- Carries one rear side of a 9 g toy that is shaken up and down 117 times a second, and must turn that shaking into a forward creep on a smooth table.
- Datum: table under the rear end of the slot's centre line; y forward, z up, mm.
- Slot in the body, open below: centre line y 0 to 11.6, round ends, 2.1 wide at its roof (z 9.6), widening 2° a side downward.
- The roof is 1 thick and has a 1.5 hole at y 4.64.
- The body's underside is at about z 7.3 at the slot's rear end, 5.5 in the middle and 5.8 at the front.
- Worst load: the whole weight (0.088 N) plus the whole shake (0.13 N) on the two rear sides, so 0.11 N here.
- It goes in from below and must not fit backward.
- 600,000 a year; up to 55 °C.

To creep, the feet must give under load and spring back, so the piece is soft TPU of 70 Shore A.

Three pegs share the 0.11 N, some 0.037 N each. They stand 5.8 mm apart on one bar and taper from 1.9 to 1.7 mm. Each starts upright inside the bar and curves back by 1.7 mm, landing about 25° from vertical on a round tip. Pressed down, it bends and pushes the toy forward. I expect about 3° of bend, to be tested.

The bar is 2 mm wide at the top with the slot's own taper, so it slips in, stops on the roof and is glued along both flanks. A stud of 1.3 mm enters the roof's hole. It stands 1.16 mm behind the middle, so a comb turned round won't seat.

The injection mould parts in the plane of the pegs. The gate is on the stud's tip, which ends up inside the body.

The part in CadQuery (millimetres):

```python
"""Rear comb."""

import cadquery as cq

CEMENT = 0.2  # play of a cemented seat
LEAD_IN = 0.3
SOCKET_D = 1.5
SOCKET_RELIEF = 0.2  # room under a pin's tip
BAR_W = 2
BAR_DEPTH = 5
BAR_TAPER = 2
SLOT_WALL = 1
STUD_AT = 0.4  # a plain stud stands behind the middle of the bar, so a comb goes in with its tips trailing only
PEG_ROOT_D, PEG_TIP_D = 1.9, 1.7
REAR_COMB = dict(x=5, y=9.1, count=3, pitch=5.8, rake=1.7, top=9.6, roots=(7.9, 5.9, 6.3))


def pin(diameter, length):
    """The pin for a socket of that diameter: it hangs from z = 0, with a lead-in and room for cement."""
    return (
        cq.Workplane("XY")
        .circle((diameter - CEMENT) / 2)
        .extrude(-length)
        .faces("<Z")
        .edges()
        .chamfer(LEAD_IN / 2)
    )


def span_of(comb):
    return (comb["count"] - 1) * comb["pitch"]


def bar_plan(comb, width, side=0):
    """The plan of a comb's bar. With side 0, as here, its centre line runs forward from the origin; 1 or -1 would shift it to its place under the toy's right or left."""
    span = span_of(comb)
    middle = (side * comb["x"], comb["y"] * abs(side) + span / 2, comb["top"])
    return cq.Workplane("XY", origin=middle).slot2D(span + width, width, 90)


def peg(comb):
    """One peg: upright in the bar, curving back to a round tip on the table."""
    top, tip = comb["top"] - 1, cq.Vector(0, -comb["rake"], PEG_TIP_D / 2)
    path = cq.Edge.makeTangentArc(cq.Vector(0, 0, top), cq.Vector(0, 0, -1), tip)
    rings = []
    for t in (0, 0.25, 0.5, 0.75, 1):
        plane = cq.Plane(path.positionAt(t), xDir=(1, 0, 0), normal=path.tangentAt(t))
        r = (PEG_ROOT_D + (PEG_TIP_D - PEG_ROOT_D) * t) / 2
        rings.append(cq.Wire.makeCircle(r, cq.Vector(0, 0, 0), cq.Vector(0, 0, 1)).moved(plane.location))
    end = cq.Workplane(cq.Plane(tip, xDir=(1, 0, 0), normal=path.tangentAt(1))).sphere(PEG_TIP_D / 2, angle1=0)
    return cq.Workplane(obj=cq.Solid.makeLoft(rings)).union(end)


comb = REAR_COMB

span, one = span_of(comb), peg(comb)
edge = list(zip((-BAR_W / 2 - 0.2, span / 2, span + BAR_W / 2 + 0.2), comb["roots"]))
below = (
    cq.Workplane("YZ")
    .moveTo(*edge[0])
    .spline(edge[1:], includeCurrent=True)
    .lineTo(edge[-1][0], 0)
    .lineTo(edge[0][0], 0)
    .close()
    .extrude(BAR_W, both=True)
)
part = (
    bar_plan(comb, BAR_W)
    .extrude(-BAR_DEPTH, taper=-BAR_TAPER)
    .faces(">Z")
    .edges()
    .chamfer(LEAD_IN)
    .cut(below)
)
for k in range(comb["count"]):
    part = part.union(one.translate((0, k * comb["pitch"], 0)))
stud = pin(SOCKET_D, SLOT_WALL - SOCKET_RELIEF).rotate((0, 0, 0), (1, 0, 0), 180)
part = part.union(stud.translate((0, STUD_AT * span, comb["top"])))

result = part
```
